In the first axis of a welding arm, a motor beside the axis drives a hollow input shaft through one spur pair. The larger gear is wanted. Heights are from its seat on the shaft.

- Shaft: 76 mm pilot, and a 106 mm flange below the seat with six M6 threads on a 94 mm circle.
- A ball bearing, 90 mm outside, sits on the shaft from 19 mm up.
- Pinion: 24 teeth, module 2, 20°, at 114 mm centres, its teeth reaching from -0.5 to 19 mm.
- Room: 188 mm diameter, 21 mm high.
- Peak torque 65 N m, about 1,200 rpm, in grease, both directions.
- Backlash of the pair: 0.2 mm.
- Each arm has one; 3,000 arms a year.

Centres of 114 mm and 24 pinion teeth leave 90 teeth, with a tip diameter of 184 mm in the 188 mm room. The gear is 18 mm wide, so the pinion overlaps it on both sides and a small height error costs no contact.

Peak tooth force is 65 / 0.09 = 720 N, which bends the tooth root with only about 45 MPa. Wear decides the material, not strength. I use tempered 42CrMo4 and induction harden the teeth, so most of the ring stays cool and warps little. The bore is ground afterwards to run true on the pilot.

The flanks are hobbed and barrel finished. Each tooth is thinned by 0.1 mm, half of the backlash, which also absorbs the remaining warp.

The bearing stands only 1 mm above the gear's face and overlaps the screw heads. Six countersinks of 13.5 mm therefore take the heads flush.

The part in build123d (millimetres):

```python
"""J1 centre gear. z counts from the foot of the arm's base, so the gear's seat on the shaft is at z = 313."""

import math
from collections import namedtuple
from build123d import *

LEAD_IN = 0.5
EDGE_BREAK = 0.3
MARK_TIP = 0.1
CLEARANCE = {4: 4.5, 5: 5.5, 6: 6.6, 8: 9, 10: 11, 12: 13.5, 16: 18}
DRILL_POINT = 140
TAP_RUN_OUT = 2.5
SIDES = {"+X": (1, 0, 0), "-X": (-1, 0, 0), "+Y": (0, 1, 0), "-Y": (0, -1, 0), "+Z": (0, 0, 1), "-Z": (0, 0, -1)}
ORIGIN = (0, 0, 0)


def way(side):
    return Vector(SIDES[side] if isinstance(side, str) else side).normalized()


def facing(up, at=ORIGIN, x=None):
    """The plane at a point that looks along a side or a vector."""
    z = way(up)
    x = way(x or ("+Y" if abs(z.X) > 0.9 else "+X"))
    return Plane(at, x_dir=x - z * x.dot(z), z_dir=z)


def stand(up, at=ORIGIN, x=None):
    """The place of a piece whose own z points along up."""
    return facing(up, at, x).location


def point(frame, *at):
    return tuple((frame * Pos(*at)).position)


def evenly(count, first=0):
    return tuple(first + 360 * k / count for k in range(count))


def polar(radius, angle):
    return radius * math.cos(math.radians(angle)), radius * math.sin(math.radians(angle))


def circle_of(up, centre, radius, angles):
    return [point(stand(up, centre), *polar(radius, a), 0) for a in angles]


def block(x0, x1, y0, y1, z0, z1):
    return Solid.make_box(x1 - x0, y1 - y0, z1 - z0, Plane((x0, y0, z0)))


def rod(d, length, at=ORIGIN, up="+Z"):
    return Solid.make_cylinder(d / 2, length, facing(up, at))


def spun(profile, up="+Z", at=ORIGIN):
    """A solid of revolution from (diameter, height) points."""
    half = Wire.make_polygon([(d / 2, 0, z) for d, z in profile])
    return stand(up, at) * Solid.revolve(Face(half), 360, Axis.Z)


def rounded_corners(corners):
    """The corner circles (u, v, radius) of a counter-clockwise polygon of (u, v, radius); hollow corners get a negative radius."""
    circles = []
    for before, here, after in zip(corners[-1:] + corners[:-1], corners, corners[1:] + corners[:1]):
        a, b = ((Vector(p[:2]) - Vector(here[:2])).normalized() for p in (before, after))
        centre = Vector(here[:2]) + (a + b) * (here[2] / abs(a.cross(b).Z))
        circles.append((centre.X, centre.Y, math.copysign(here[2], b.cross(a).Z)))
    return circles


def oblong(u0, u1, v0, v1, r):
    return rounded_corners([(u0, v0, r), (u1, v0, r), (u1, v1, r), (u0, v1, r)])


def arcs_of(circles, inset=0):
    """Start, middle and end of each arc of the outline that runs round the circles on their tangents."""
    normals = [math.degrees(math.atan2(b[1] - a[1], b[0] - a[0]) - math.acos((a[2] - b[2]) / math.dist(a[:2], b[:2])))
               for a, b in zip(circles, circles[1:] + circles[:1])]
    arcs = []
    for (u, v, r), first, last in zip(circles, normals[-1:] + normals[:-1], normals):
        sweep = (last - first) % 360 - (360 if r < 0 else 0)
        arcs.append([Vector(u, v) + Vector(polar(r - inset, first + sweep * f)) for f in (0, 0.5, 1)])
    return arcs


def outline(circles, inset=0):
    arcs = arcs_of(circles, inset)
    return Wire([edge for arc, after in zip(arcs, arcs[1:] + arcs[:1]) for edge in (Edge.make_three_point_arc(*arc), Edge.make_line(arc[2], after[0]))])


def slab(circles, z0, z1, up="+Z"):
    return Solid.extrude(facing(up).offset(z0) * Face(outline(circles)), way(up) * (z1 - z0))


def stepped(up, circles, levels):
    """A body through one outline, set in by so much at each (height, inset)."""
    return Solid.make_loft([facing(up).offset(h) * outline(circles, inset) for h, inset in levels], ruled=True)


Cut = namedtuple("Cut", "kind note up points d depth inner size fit pitch tip", defaults=(0, None, False, 0, None))


def drilled(note, up, points, d, depth):
    return Cut("drill", note, up, points, d, depth)


def countersunk(note, up, points, d):
    return Cut("sink", note, up, points, d, d / 2)


def pilot_hole(cut):
    """Diameter and full depth of the drill for a hole."""
    if cut.kind == "tap":
        return cut.d - cut.pitch, cut.depth + TAP_RUN_OUT * cut.pitch
    return (cut.d - 0.2, cut.depth + 1) if cut.kind == "ream" else (cut.d, cut.depth)


def drill_point(d):
    """Large drills have inserts, and leave a flat floor."""
    return DRILL_POINT if d <= 25 else 180


def drill_tip(d, angle=None):
    return d / 2 * math.tan(math.radians(90 - (angle or drill_point(d)) / 2))


def cutter(cut):
    """What one feature takes away, with its mouth at the origin."""
    d, floor = cut.d, -cut.depth
    if cut.kind == "pad":
        return slab(oblong(-cut.size[0] / 2, cut.size[0] / 2, -cut.size[1] / 2, cut.size[1] / 2, d / 2 + 0.5), floor, 1)
    if cut.kind == "seat":
        mouth = [(d, -LEAD_IN), (d + 2 * LEAD_IN, 0), (d + 2 * LEAD_IN, 1)] if cut.fit else [(d, 1)]
        return spun([(0, floor), (d, floor), *mouth, (0, 1)])
    if cut.kind in ("spigot", "groove"):
        mouth = [(cut.inner - 2 * LEAD_IN - 2, 1), (cut.inner, -LEAD_IN)] if cut.fit else [(cut.inner, 1)]
        return spun([(cut.inner, floor), (d, floor), (d, 1), *mouth])
    if cut.kind == "sink":
        return spun([(0, floor), (d, 0), (d, 1), (0, 1)])
    if cut.kind == "rim":
        rim = centred(ORIGIN, cut.size, d / 2)
        return stepped("+Z", rim, [(floor - 1, -2), (1, -2)]) - stepped("+Z", rim, [(floor - 1, -1), (1, 1 - floor)])
    if cut.kind == "mark":
        flat, length = MARK_TIP / 2, math.hypot(*cut.size)
        line = stepped("+Z", [(0, 0, d / 2 + 1), (length, 0, d / 2 + 1)], [(floor + flat, d / 2 + 1 - flat), (1, 0)])
        return line.rotate(Axis.Z, math.degrees(math.atan2(*cut.size[::-1])))
    core, deep = pilot_hole(cut)
    step = [] if cut.kind == "drill" else [(core, floor), (d, floor)]
    return spun([(0, -deep - drill_tip(core, cut.tip)), (core, -deep), *step, (d, 1), (0, 1)])


def machine(cuts):
    """Takes the features, one after the other, out of the part that is being built."""
    for cut in cuts:
        tool = cutter(cut)
        add([stand(cut.up, p) * tool for p in cut.points], mode=Mode.SUBTRACT)


Turned = namedtuple("Turned", "outside bore edge threads", defaults=((), EDGE_BREAK, ()))


def steps(start, *lands):
    """A stepped profile from its low end and the (diameter, far end) of each land."""
    ends = [start, *(z for _, z in lands)]
    return [p for (d, _), z0, z1 in zip(lands, ends, ends[1:]) for p in ((d, z0), (d, z1))]


def broken(profile, edge, inside=False):
    """The profile with a chamfer on each square outside corner."""
    sign, out = -1 if inside else 1, []
    line = [(profile[0][0] - sign * 9, profile[0][1]), *profile, (profile[-1][0] - sign * 9, profile[-1][1])]
    for (d0, z0), (d, z), (d1, z1) in zip(line, line[1:], line[2:]):
        if z0 == z and d1 == d and sign * (d - d0) > 2 * edge > 0:
            out += [(d - sign * 2 * edge, z), (d, z + edge)]
        elif z1 == z and d0 == d and sign * (d - d1) > 2 * edge > 0:
            out += [(d, z - edge), (d - sign * 2 * edge, z)]
        else:
            out.append((d, z))
    return out


def turned(shape):
    bore = broken(shape.bore, shape.edge, True) if shape.bore else [(0, shape.outside[0][1]), (0, shape.outside[-1][1])]
    with BuildPart() as blank:
        with BuildSketch(Plane.XZ):
            Polygon(*[(d / 2, z) for d, z in broken(shape.outside, shape.edge) + bore[::-1]], align=None)
        revolve(axis=Axis.Z)
        for d, _, start, end, male in shape.threads:
            if not male:
                add(rod(d, abs(end - start), (0, 0, min(start, end))), mode=Mode.SUBTRACT)
    return blank.part


Gear = namedtuple("Gear", "module teeth z0 z1")
PRESSURE_ANGLE, BACKLASH = 20, {1: 0.07, 2: 0.1}  # what each gear's teeth are thinned by, by module


def tip_diameter(gear):
    return gear.module * (gear.teeth + 2)


def half_tooth(module, teeth, radius, backlash):
    """Half the angle of an involute tooth at a radius, in degrees."""
    pressure = math.radians(PRESSURE_ANGLE)
    here = math.acos(min(1, module * teeth / 2 * math.cos(pressure) / radius))
    return math.degrees((math.pi / 2 - backlash / module) / teeth + math.tan(pressure) - pressure - math.tan(here) + here)


def toothed(gear):
    """The section of a spur gear, with a tooth on +x."""
    radii = [gear.module * (gear.teeth / 2 + k) for k in (-1.25, -0.1, 0.999)]
    flanks = [[Vector(polar(r, a + side * half_tooth(gear.module, gear.teeth, r, BACKLASH[gear.module]))) for r in radii[::-side]] for a in evenly(gear.teeth) for side in (-1, 1)]
    return Face(Wire([e for flank, after in zip(flanks, flanks[1:] + flanks[:1]) for e in (Edge.make_three_point_arc(*flank), Edge.make_line(flank[2], after[0]))]))


KEYS = {11: (4, 1.8), 12: (4, 1.8), 19: (6, 2.8), 24: (8, 3.3)}  # DIN 6885 by shaft: width, depth in the hub


def keyway(shaft, z0, z1):
    width, deep = KEYS[shaft]
    return block(0, shaft / 2 + deep, -width / 2, width / 2, z0, z1)


def centred(at, size, r):
    return oblong(at[0] - size[0] / 2, at[0] + size[0] / 2, at[1] - size[1] / 2, at[1] + size[1] / 2, r)


CENTRE_GEAR = Gear(2, 90, 313, 331)
SUN_PILOT = 76
CENTRE_GEAR_SCREWS = circle_of("+Z", (0, 0, CENTRE_GEAR.z1), 47, evenly(6))
CENTRE_GEAR_BLANK = Turned(steps(CENTRE_GEAR.z0, (tip_diameter(CENTRE_GEAR), CENTRE_GEAR.z1)), steps(CENTRE_GEAR.z0, (SUN_PILOT, CENTRE_GEAR.z1)))
CENTRE_GEAR_CUTS = [drilled("screw holes", "+Z", CENTRE_GEAR_SCREWS, CLEARANCE[6], 19), countersunk("screw heads", "+Z", CENTRE_GEAR_SCREWS, 13.5)]
blank = CENTRE_GEAR_BLANK
gear = CENTRE_GEAR
shaft = None
cuts = CENTRE_GEAR_CUTS

with BuildPart() as wheel:
    add(turned(blank))
    with BuildSketch(Plane.XY.offset(gear.z0)):
        Circle(tip_diameter(gear) / 2 + 1)
        add(toothed(gear), mode=Mode.SUBTRACT)
    extrude(amount=gear.z1 - gear.z0, mode=Mode.SUBTRACT)
    if shaft:
        add(keyway(shaft, blank.outside[0][1], blank.outside[-1][1]), mode=Mode.SUBTRACT)
    machine(cuts)

result = wheel.part
```
